Three small steel blades swing under the disc of a robot mower, and each needs a pivot that also holds it on. This is that pivot; with three per machine we use 90,000 a year.

Measure down from the face of a brass M4 insert, 8 mm long and 6.3 mm over its knurl, melted into a 5.6 mm hole in the disc's underside. The blade is 0.6 mm thick with a 5.8 mm hole. It must swing freely when it hits something, however tight the pivot is screwed. At 2,600 rpm it pulls sideways with 12 N; for a stone, reckon on 1 kN. The guard's rim ends 5.4 mm below the insert's face, and the pivot must stay above that so that it doesn't drag on the ground. Owners remove it with an ordinary hand tool, after months in wet grass.

The blade must stay free while the thread is tight, so the screw has a shoulder that seats on the insert. It is 5.5 mm across and 1.4 mm long. That gives the blade 0.3 mm of play in its hole and 0.8 mm along the axis, enough for some dirt.

A 10 mm head carries the blade. It is 2.4 mm high and ends 3.8 mm below the insert, 1.6 mm above the guard's rim. A 3 mm hex socket, 2 mm deep, leaves no slotted edge to catch grass.

The weakest section is the 3.1 mm relief behind the shoulder, 7.5 mm² in area. A 1 kN strike shears it with 133 MPa. It also tips the shoulder on its seat, which pulls the relief with 1,000 × 1.1 / 2.75 = 400 N, or 53 MPa. Boron steel tempered to class 8.8 takes both. The thread ends inside the insert. Strikes could shake it loose, and a loose screw throws its blade, so the thread comes with a locking patch, which isn't drawn.

90,000 a year of a short stepped shape suits cold forming. Head and shoulder take some 20 mm of the 3.5 mm wire that the thread is rolled from. That is nearly six diameters, and two blows gather only about 4.5, so it needs a former with more stations. The relief is rolled in with the thread. Zinc plating slows rust.

The part in build123d (millimetres):

```python
"""Blade screw."""

import math
from build123d import *

PIVOT_HEAD, PIVOT_SHOULDER, PIVOT_THREAD = (10, 2.4), (5.5, 1.4), 7.6


def side(y):
    return lambda a, b: Vector(a, y, b)


def shifted(points, d, closed=False):
    """A line of points moved by d to its right, mitred at the corners."""
    def normal(a, b):
        length = math.dist(a[:2], b[:2])
        return (b[1] - a[1]) / length, (a[0] - b[0]) / length
    n, out = len(points), []
    for i, p in enumerate(points):
        u = normal(points[i - 1], p) if i or closed else normal(p, points[1])
        v = normal(p, points[(i + 1) % n]) if i < n - 1 or closed else u
        k = d / (1 + u[0] * v[0] + u[1] * v[1])
        out.append((p[0] + (u[0] + v[0]) * k, p[1] + (u[1] + v[1]) * k))
    return out


def outline(corners, at, grow=0.0):
    """A polygon of corners (a, b, radius), grown outward."""
    area = sum(p[0] * q[1] - q[0] * p[1] for p, q in zip(corners, [*corners[1:], corners[0]]))
    corners = corners if area > 0 else corners[::-1]
    points, ends, edges = [Vector(p) for p in shifted(corners, grow, True)], [], []
    for i, p in enumerate(points):
        u, v = (points[i - 1] - p).normalized(), (points[(i + 1) % len(points)] - p).normalized()
        r = corners[i][2] if len(corners[i]) > 2 else 0
        r = r and max(r + (grow if u.cross(v).Z < 0 else -grow), 0.3)
        half = math.radians(u.get_angle(v)) / 2
        ends.append([at(q.X, q.Y) for q in ([p + u * (r / math.tan(half)), p + (u + v).normalized() * (r / math.sin(half) - r), p + v * (r / math.tan(half))] if r else [p])])
    for a, b in zip(ends, [*ends[1:], ends[0]]):
        edges += [Edge.make_three_point_arc(*a)] if len(a) > 1 else []
        edges.append(Edge.make_line(a[-1], b[0]))
    return Wire(edges)


def turned(profile, at=(0, 0)):
    """A profile (r, z, corner radius) revolved about an upright axis."""
    return Solid.revolve(Face(outline(profile, side(0))), 360, Axis.Z).translate((*at, 0))


CUT = Mode.SUBTRACT

(head, high), (shoulder, long) = PIVOT_HEAD, PIVOT_SHOULDER
end = long + PIVOT_THREAD
with BuildPart() as screw:  # the blade lies on the head, at z = 0
    add(turned([(0, -high), (head / 2 - 0.8, -high), (head / 2, 0.8 - high), (head / 2, 0), (shoulder / 2, 0), (shoulder / 2, long), (1.55, long), (1.55, long + 0.9), (2, long + 0.9), (2, end - 0.5), (1.5, end), (0, end)]))
    with BuildSketch(Plane.XY.offset(-high)):
        RegularPolygon(1.5, 6, major_radius=False)
    extrude(amount=2, mode=CUT)

result = screw.part
```
